In a heated shaking cabinet one piece closes the chamber 517 mm above the bench, between side walls 672.6 mm apart that end 532 mm up, and from the mouth to a rear panel 484.8 mm behind it. On it stand two 92 mm fans, centred 75 mm either side of the middle and 230 mm back, under an air box that covers 160 to 460 mm back, and a power supply and relay, about 3 kg in all; the fans draw up air at 50 °C, which must return down the chamber's back wall, 464 mm back. Its front takes a 10 mm gasket centred 525 mm up, a door switch 10 mm across at 536 mm, a control panel leaning back 12° from 546 mm with plugs behind it, and the cover, whose underside is 640.8 mm up and whose four screws lie 47 mm back; 800 a year.

The chamber's ceiling is also the floor of the electrical housing and the support for panel and cover, so I fold all of it from one 1.2 mm sheet of DC01 steel. It is laser-cut, spot-welded between the sides and powder-coated.

Under each fan are eight slots of 72 × 6 mm, too narrow for a finger to reach the blades. Air returns through 26 slots of 36 × 6 mm. They end 456 mm back, 8 mm ahead of the back wall, so the stream runs down it.

The front rises upright to 546 mm. That holds the gasket, from 520 to 530 mm, with the switch just above it. The sheet then leans back 12° behind the control panel, with a 140 × 46 mm window for the plugs, and folds level to 60 mm back to take the cover's nuts.

The side rims are 28 mm high. They lap the walls by 15 mm for welding and stand 13 mm above them, behind the joint with the cover. They start 6 mm back, clear of the front bend.

The part in FreeCAD (millimetres):

```python
"""Deck. The chamber's ceiling; its front rises to carry the upper fascia and the cover."""

import math

import FreeCAD as App
import Part
from FreeCAD import Vector

HALF, DEPTH, HEIGHT = 337.5, 486, 642
T = 1.2
IN, BACK_IN = HALF - T, DEPTH - T
FLAT = IN - T  # the inner face of the flanges of a panel that lies between the sides; their bends begin T further in
CEILING = 517
DECK_RIM = 545
RIM_END = 466
CLINCH_M4 = 5.4
SLOPE = 12
FASCIA_H = 98
PANEL_Y = 47
BOARD_X = 228
BOARD_T = 1.6
BOARD_TOP = 10
BOSS_X, PLUG_WINDOW = (-320, -105, 105, 320), (140, 46)
DECK_TOP = CEILING + T
BOX_HALF = 170
BOX_Y = (160, 460)
FAN_XY, FAN_PITCH, INTAKES, INTAKE_SLOT, INTAKE_PITCH = ((-75, 230), (75, 230)), 82.5, 8, (72, 6), 9
OUTLET_Y, OUTLETS, OUTLET_SLOT, OUTLET_PITCH = 438, 26, (36, 6), 12
LOOM_X = 322
LOOM_Y = 473
RELAY_PITCH = 47.6
SHELF, SHELF_FOOT = (90, 80), 24
X, Y = Vector(1, 0, 0), Vector(0, 1, 0)
FRONT = App.Rotation(X, 90)
BACK = App.Rotation(X, -90)
LEAN = math.tan(math.radians(SLOPE))
BROW = HEIGHT - FASCIA_H * math.cos(math.radians(SLOPE))


def at(x, y, z, turn=App.Rotation()):
    return App.Placement(Vector(x, y, z), turn)


UPPER = at(0, 0, BROW, App.Rotation(X, 90 - SLOPE))
SUPPLY, RELAY, EARTH = at(-270, 130, DECK_TOP), at(-290, 300, DECK_TOP), at(-305, 420, CEILING)
REED = at(60, 0, 536, FRONT)
LOOM_HOLE = at(LOOM_X, LOOM_Y, DECK_TOP)
TOP_SCREWS = [at(x, 47, HEIGHT) for x in (-270, -90, 90, 270)]
REAR_SCREWS = [at(x, DEPTH, CEILING + 13, BACK) for x in (-290, 0, 290)]
LINER_SCREWS = [at(x, LOOM_Y, DECK_TOP) for x in (-150, 150)]
BOX_SCREWS = [at(s * (BOX_HALF + 11), y, DECK_TOP) for s in (-1, 1) for y in (BOX_Y[0] + 30, BOX_Y[1] - 30)]
FAN_SCREWS = [
    at(x + i * FAN_PITCH / 2, y + j * FAN_PITCH / 2, CEILING) for x, y in FAN_XY for i in (-1, 1) for j in (-1, 1)
]
SHELF_SCREWS = [SUPPLY * at(0, s * (SHELF[1] / 2 + SHELF_FOOT - 7), 0) for s in (-1, 1)]
RELAY_SCREWS = [RELAY * at(0, s * RELAY_PITCH / 2, 0) for s in (-1, 1)]
FASCIA_SCREWS = [UPPER * at(x, PANEL_Y, -T) for x in BOSS_X]
BOARD_SEAT = at(BOARD_X, PANEL_Y, BOARD_TOP - BOARD_T)


def rounded(points, radii):
    """Face with straight sides between the points, each corner rounded to its radius (0 for a sharp one)."""
    corners = []
    for i, (p, r) in enumerate(zip(points, radii)):
        a = (points[i - 1] - p).normalize()
        b = (points[(i + 1) % len(points)] - p).normalize()
        half = a.getAngle(b) / 2
        reach = r / math.tan(half) if r else 0
        middle = p + (a + b).normalize() * (r / math.sin(half) - r) if r else p
        corners.append((p + a * reach, middle, p + b * reach))
    edges = []
    for i, (start, middle, end) in enumerate(corners):
        if radii[i]:
            edges.append(Part.Arc(start, middle, end).toShape())
        edges.append(Part.LineSegment(end, corners[(i + 1) % len(corners)][0]).toShape())
    return Part.Face(Part.Wire(edges))


def folded(axis, span, *corners):
    """Sheet T thick, lying to the left of a line through the corners, bent to the left at each of them."""
    line = [Vector(*corner) + axis * span[0] for corner in corners]
    lefts = [axis.cross(b - a).normalize() for a, b in zip(line, line[1:])]
    inner = [p + (a + b) * (T / (1 + a.dot(b))) for p, a, b in zip(line, lefts[:1] + lefts, lefts + lefts[-1:])]
    bends = len(line) - 2
    radii = [0] + [2 * T] * bends + [0, 0] + [T] * bends + [0]
    return rounded(line + inner[::-1], radii).extrude(axis * (span[1] - span[0]))


def pierce(places, d, depth=5):
    """Cylinders that reach depth to both sides of their places."""
    hole = Part.makeCylinder(d / 2, 2 * depth, Vector(0, 0, -depth))
    return [hole.transformed(place.toMatrix()) for place in places]


def opening(place, size, r, depth=4):
    x, y = size[0] / 2, size[1] / 2
    points = [Vector(-x, -y, -depth), Vector(x, -y, -depth), Vector(x, y, -depth), Vector(-x, y, -depth)]
    return rounded(points, [r] * 4).extrude(Vector(0, 0, 2 * depth)).transformed(place.toMatrix())


def slot(x, y, size):
    """Cutter for a slot through the ceiling, its length along y."""
    r, z = size[1] / 2, CEILING - 1
    s = size[0] / 2 - r
    a, b = Vector(x + r, y - s, z), Vector(x + r, y + s, z)
    c, d = Vector(x - r, y + s, z), Vector(x - r, y - s, z)
    outline = Part.Wire([
        Part.LineSegment(a, b).toShape(),
        Part.Arc(b, Vector(x, y + s + r, z), c).toShape(),
        Part.LineSegment(c, d).toShape(),
        Part.Arc(d, Vector(x, y - s - r, z), a).toShape(),
    ])
    return Part.Face(outline).extrude(Vector(0, 0, T + 2))


top = HEIGHT - T
bay = ((0, 0, BROW), (0, 0, CEILING), (0, BACK_IN, CEILING), (0, BACK_IN, CEILING + 23))
deck = folded(X, (-FLAT + T, FLAT - T), (0, (top - 8 - BROW) * LEAN, top - 8), *bay)
deck = deck.fuse(folded(X, (-295, 295), (0, 60, top), (0, (top - BROW) * LEAN, top), *bay))
deck = deck.fuse(
    folded(Y, (6, RIM_END), (IN, 0, DECK_RIM), (IN, 0, CEILING), (-IN, 0, CEILING), (-IN, 0, DECK_RIM))
).removeSplitter()

cutters = [opening(UPPER * BOARD_SEAT, PLUG_WINDOW, 6, 12)]
for x, y in FAN_XY:  # air in, through slots that a finger can't enter
    cutters += [slot(x + (i - (INTAKES - 1) / 2) * INTAKE_PITCH, y, INTAKE_SLOT) for i in range(INTAKES)]
# air out, down the back wall
cutters += [slot((i - (OUTLETS - 1) / 2) * OUTLET_PITCH, OUTLET_Y, OUTLET_SLOT) for i in range(OUTLETS)]
cutters += pierce([EARTH], 4)
cutters += pierce(TOP_SCREWS + REAR_SCREWS + BOX_SCREWS + SHELF_SCREWS + RELAY_SCREWS, CLINCH_M4)
cutters += pierce(FASCIA_SCREWS + LINER_SCREWS, 4.5)
cutters += pierce(FAN_SCREWS, 5)
cutters += pierce([REED], 8.2)
cutters += pierce([LOOM_HOLE], 10)

result = deck.cut(cutters).removeSplitter()
Part.show(result)
```
